A sweeping robot's body has a ring between its lower hull and its upper shells, which also forms a tray under the metal deck. Outdoors, in sun and rain; 1,000 a year.

x to the rear, y from the centreline, z from the ground:
- Hull rim below at z 188, shells above at z 219; outline 624 × 472 with its middle at x 8, shell walls 3 thick.
- Deck: 3 mm sheet, underside at z 191, edge 10 inside the outline. Fourteen steel screws clamp it through the tray to metal below. Eight more, thread-forming 4.8, go through the tray into plastic bosses of the hull.
- Windows for lenses at nose and tail: y ±182, upward from z 198.
- Service hatch: x -34 to 200, y ±171.
- A litter bin drops in from above. The inner face of its front wall must come to rest at x -56 at z 219, pressed forward against foam seals that push back with about 35 N.
- Rain that gets in must drain into the hull.

Sun and colour call for ASA, and the shape for injection moulding: a tray with a 3 mm floor and 3 mm walls. The outside has fine ribs, 0.2 deep at 2 mm pitch, which four slides release.

Plastic under a clamped screw creeps, so the fourteen places have bores of 9.96 for brass sleeves, which take the clamping force from metal to metal. The eight screws into the hull have plain 5.5 holes: sleeves would not keep their clamp, as the hull's bosses creep too.

Two hollow pegs at x -45.5, y ±204 guide the bin. They taper by 8 degrees, from 14 across at the tip to 20.7 at z 219, where their front reaches x -55.9. So the bin drops on with play and is drawn forward onto its seals over the last millimetres. Six ribs stand 6 above the edge and locate the shell and bin walls from inside.

Six 5 mm holes between the deck's edge and the wall drain the tray. The floor is cut away under the hatch and wherever ducts and leads pass.

The model, in CadQuery:

```python
"""Belt band."""

from math import cos, radians, sin, tan
import cadquery as cq

WALL = 3  # mouldings and castings
DRAFT = 0.6  # mould draft where no other is given, degrees
CLEAR = {3: 3.4, 4: 4.5, 5: 5.5, 6: 6.6, 8: 9}  # clearance holes by screw size
BODY_X, BODY_A, BODY_B = 8, 312, 236  # middle, half length and half width at the belt band
PLAN_TURNS, SHOULDER_R, CORNER_R = (0, 4, 16, 80, 90), 346, 131
FOOT_Z = 188
BAND_Z = 219
SEAM_X = -59.5
RIB_PITCH = 2
RIB_DEPTH = 0.2
LENS_HALF = 182
LENS_Z = 198
LENS_R = 19
HULL_BOSSES = [(x, s * y) for x, y in ((-112, 207), (20, 217), (205, 202), (262, 168)) for s in (-1, 1)]
SCUPPERS = [(x, s * y) for x, y in ((-60, 228), (60, 228.5), (150, 223.5)) for s in (-1, 1)]  # from the band into the hull
LIFT_X = -274
LIFT_ARM = 38
PIN_X = LIFT_X + LIFT_ARM  # middle of the hole for the rod that lifts the robot's brush arms
ROD_HOLE = 40
STAND_SCREWS = [(PIN_X + a * 14, b * 30) for a in (-1, 1) for b in (-1, 1)]
CHEEK_SCREWS = [(LIFT_X + x, s * 64) for x in (-2, 19) for s in (-1, 1)]  # these and the four above hold the brush arms' bracket under the tray
BRACKET_SCREWS = STAND_SCREWS + CHEEK_SCREWS
RAIL_TOPS = [(x, s * 192) for x in (-85, 32.5, 150) for s in (-1, 1)]
BULKHEAD_X = -66
HATCH_X, HATCH_Y = (-34, 200), 171  # under the bin: the way to fuse, drivers, battery and the rear pods' screws
PORT_W = 76
MOUTH_X = -150.8
EXHAUST = (-107, 101)
HOSE_D = 67
HOSE_OUT = 29
BULKHEAD_FEET = [(BULKHEAD_X + 16, y) for y in (-160, -60, 60, 160)]
BIN_PEGS = [(SEAM_X + 14, s * 204) for s in (-1, 1)]
POSTS = [(-228, s * 176) for s in (-1, 1)]
BOX_X = (-208, -76)
BOX_Y = (-184, -70)
BOX_SCREWS = [(-190, BOX_Y[0] - 7), (-102, BOX_Y[0] - 7), (BOX_X[0] - 7, -120), (-170, BOX_Y[1] + 7)]
SENSOR_SPOTS = [(138, 287, 20), (88, 297, 8), (42, 297, 0)]  # y, reach from the middle, turn
SENSOR_ROWS = {-1: ("Range sensor", "Lamp"), 1: ("Drop sensor", "Lamp", "Range sensor")}  # of nose and tail, from the outside in
MODULE_SCREWS = [(23, -7), (23, 7)]


def slope(angle):
    return tan(radians(angle))


def boss(d, root, tip, spots, draft=DRAFT):
    """A drafted round that is d across at its tip."""
    height = tip - root
    cone = cq.Solid.makeCone(d / 2 + height * slope(draft), d / 2, height)
    return cq.Workplane(origin=(0, 0, root)).pushPoints(spots).eachpoint(lambda loc: cone.moved(loc))


def pad(u0, u1, v0, v1, root, tip, draft=DRAFT):
    """A drafted rib that has these sizes at its tip."""
    width, length, grow = abs(u1 - u0), abs(v1 - v0), 2 * (tip - root) * slope(draft)
    return (
        cq.Workplane(origin=((u0 + u1) / 2, (v0 + v1) / 2, root))
        .rect(width + grow, length + grow)
        .workplane(offset=tip - root)
        .rect(width, length)
        .loft(ruled=True)
    )


def quarter(a, b, shoulder, corner):
    """Ends and middles of the four arcs from the flank (0, b) round to the end (a, 0)."""
    turns = [radians(t) for t in PLAN_TURNS]
    run = [sin(v) - sin(u) for u, v in zip(turns, turns[1:])]
    fall = [cos(u) - cos(v) for u, v in zip(turns, turns[1:])]
    da, db = a - shoulder * run[1] - corner * run[2], b - shoulder * fall[1] - corner * fall[2]
    det = run[0] * fall[3] - run[3] * fall[0]
    radii = ((da * fall[3] - db * run[3]) / det, shoulder, corner, (db * run[0] - da * fall[0]) / det)
    points = [(0, b)]
    for r, u, v in zip(radii, turns, turns[1:]):
        x, y = points[-1]
        points += [(x + r * (sin(t) - sin(u)), y + r * (cos(t) - cos(u))) for t in ((u + v) / 2, v)]
    return points


def plan(z, inset=0):
    """The body's outline at height z."""
    q = quarter(BODY_A - inset, BODY_B - inset, SHOULDER_R - inset, CORNER_R - inset)
    half = q[:7] + [q[8]] + [(x, -y) for x, y in q[6:0:-1]]
    points = [cq.Vector(BODY_X + way * x, way * y, z) for way in (1, -1) for x, y in half]
    points.append(points[0])
    return cq.Wire.assembleEdges(
        [cq.Edge.makeThreePointArc(*points[k:k + 3]) for k in range(0, len(points) - 1, 2)]
    )


def from_sensor(way, y, reach, turn, spots):
    """Spots of a module behind the nose (-1) or tail (1) lens: its face at the origin, looking along its own -x."""
    c, s = cos(radians(turn)), sin(radians(turn))
    return [(BODY_X - way * (u * c - v * s - reach), -way * (u * s + v * c + y)) for u, v in spots]


SENSOR_SCREWS = [
    spot
    for way, names in SENSOR_ROWS.items()
    for s in (-1, 1)
    for _, (y, reach, turn) in zip(names, SENSOR_SPOTS)
    for spot in from_sensor(way, s * y, reach, -s * turn, MODULE_SCREWS)
]
SENSOR_SCREWS += from_sensor(-1, 0, *SENSOR_SPOTS[-1][1:], MODULE_SCREWS)  # camera
TAIL_HOLE = from_sensor(1, SENSOR_SPOTS[0][0], SENSOR_SPOTS[0][1], -SENSOR_SPOTS[0][2], [(44, 0)])[0]
DUCT_HOLE = (MOUTH_X - 3, BULKHEAD_X + 1, -PORT_W / 2 - 5, PORT_W / 2 + 5)
BAND_HATCH = (HATCH_X[0] - 2, HATCH_X[1] + 2, -HATCH_Y - 11, HATCH_Y + 11)
BAND_WINDOWS = [BAND_HATCH, (-178, -68, 62, 160), (-178, -88, -160, -73)]
LOW, HIGH = FOOT_Z - 1, FOOT_Z + WALL + 1


def window(u0, u1, v0, v1, r):
    return (
        cq.Workplane(origin=((u0 + u1) / 2, (v0 + v1) / 2, LOW))
        .rect(u1 - u0, v1 - v0)
        .extrude(HIGH - LOW)
        .edges("|Z")
        .fillet(r)
    )


def hose_slot():
    """The exhaust hose's way through band and deck, in which it begins its bend"""
    x = EXHAUST[0] + 12 * cos(radians(HOSE_OUT))
    y = EXHAUST[1] + 12 * sin(radians(HOSE_OUT))
    return (
        cq.Workplane(origin=(x, y, LOW))
        .slot2D(2 * 12 + HOSE_D + 4, HOSE_D + 4, HOSE_OUT)
        .extrude(HIGH - LOW)
    )


def bore(d, spots):
    return cq.Workplane(origin=(0, 0, LOW)).pushPoints(spots).circle(d / 2).extrude(HIGH - LOW)


def band_plan(z, inset=0):
    return plan(z, inset + (BAND_Z - z) * slope(0.75))


BAND_FINGERS = [(x, s) for x in (-85, -30, 100) for s in (-1, 1)]  # ribs that locate shell and bin


def band_notch(x):
    return (
        cq.Workplane("YZ", origin=(x, 0, 0))
        .polyline([
            (-LENS_HALF, LENS_Z),
            (LENS_HALF, LENS_Z),
            (LENS_HALF + 1, BAND_Z + 12),
            (-LENS_HALF - 1, BAND_Z + 12),
        ])
        .close()
        .extrude(160)
        .edges("|X")
        .edges("<Z")
        .fillet(LENS_R)
    )


def make_belt_band():
    """A shallow tray between hull and shells, notched at both ends for the lenses."""
    levels = range(FOOT_Z, BAND_Z, RIB_PITCH // 2)
    outer = [band_plan(z, RIB_DEPTH * (k % 2)) for k, z in enumerate(levels)] + [band_plan(BAND_Z, 0.6)]
    inner = [band_plan(z, WALL) for z in (FOOT_Z + WALL, BAND_Z + 1)]
    band = cq.Workplane(obj=cq.Solid.makeLoft(outer, True))
    band = band.cut(cq.Workplane(obj=cq.Solid.makeLoft(inner, True)))
    for x in (BODY_X - 400, BODY_X + 240):
        band = band.cut(band_notch(x))
    for x, s in BAND_FINGERS:
        edge = BODY_B - (x - BODY_X) ** 2 / 3950  # the flank's sag
        band = band.union(pad(x - 0.8, x + 0.8, s * (edge - 8), s * (edge - 1.5), FOOT_Z + 1, BAND_Z - 1))
        band = band.union(
            pad(x - 0.7, x + 0.7, s * (edge - 7.8), s * (edge - WALL - 0.7), BAND_Z - 2, BAND_Z + 6, draft=0.5)
        )
    band = band.union(boss(14, FOOT_Z + 1, BAND_Z + 24, BIN_PEGS, draft=8))  # their taper draws the bin onto its gaskets
    for peg in BIN_PEGS:
        band = band.cut(boss(8.8, FOOT_Z - 1, BAND_Z + 21, [peg], draft=8))
    for sizes in BAND_WINDOWS:
        band = band.cut(window(*sizes, 6))
    return (
        band.cut(window(*DUCT_HOLE, 3))
        .cut(hose_slot())
        .cut(bore(ROD_HOLE, [(PIN_X, 0)]))
        .cut(bore(9.96, RAIL_TOPS + BRACKET_SCREWS))  # for the limiters that take these screws' clamp
        .cut(bore(CLEAR[5], HULL_BOSSES))
        .cut(bore(12, POSTS + BULKHEAD_FEET))
        .cut(bore(5, SCUPPERS))
        .cut(bore(18, [TAIL_HOLE]))
        .cut(bore(6, SENSOR_SCREWS + BOX_SCREWS))  # room for the tips of screws
    )


result = make_belt_band()
```
